- The gripping surface of a feed roller that presses on wood and pushes it along.
- At its top speed of 47.5 rpm the roller must feed at 18 m/min.
- It sits on an aluminium rim 60 mm wide. From a ridge of 89 mm diameter, 25 mm from the rear edge, the rim falls to about 88 mm at both edges.
- Nothing comes nearer than 62 mm to the roller's axis.
- Pressure up to 270 N, with about 190 N of pull in either direction; friction on dry wood should reach 0.7.
- Must not mark planed boards, and must ride up onto a board's end.
- Resin, dust, 5 to 40 °C.
- 3,600 a year.

18 m/min at 47.5 rpm asks for a diameter of 18,000 / (π x 47.5) = 121 mm. I make it 120 mm, a round size that feeds at 17.9 m/min, just short of the target, and stays 2 mm inside the room.

That leaves 15.5 to 16 mm of rubber over the rim, thick enough to give under 270 N and spread the pressure instead of printing the wood. Natural rubber grips dry wood well and is tough against splintery edges. The friction of 0.7 still has to be tested.

The rubber is pressed and bonded straight onto the rim. The bond is lightly loaded: 190 N at 60 mm is 11.4 Nm, or 257 N at the rim, over some 16,700 mm². That is 0.015 MPa if spread evenly. In fact most of it passes near the board: should a strip of rim only 30 mm long and 60 mm wide take all 257 N, it would see 0.14 MPa, still little for rubber vulcanised to metal. The tread's inside follows the ridge, which also locks it sideways.

The surface is smooth, so it leaves no pattern. Both edges have a 1.5 mm chamfer, so that they neither tear nor press a line into the board.

The part in CadQuery (millimetres):

```python
"""Roller tread."""

import cadquery as cq

ROLLER_D, ROLLER_W, ROLLER_FACE, RIM_D, WEB_Y = 120, 60, -125, 88, -90

ROLLER_Z = (WEB_Y - ROLLER_FACE - ROLLER_W, WEB_Y - ROLLER_FACE)  # rear and front edge, from the rim's ridge


def rim_outside():
    return [(RIM_D / 2 + 0.5 - abs(z) * 0.018, z) for z in (ROLLER_Z[0], 0, ROLLER_Z[1])]


(back, front), r = ROLLER_Z, ROLLER_D / 2
tread = (
    cq.Workplane("XZ")
    .polyline([*rim_outside(), (r - 1.5, front), (r, front - 1.5), (r, back + 1.5), (r - 1.5, back)])
    .close()
    .revolve(360, (0, 0), (0, 1))
)

result = tread
```
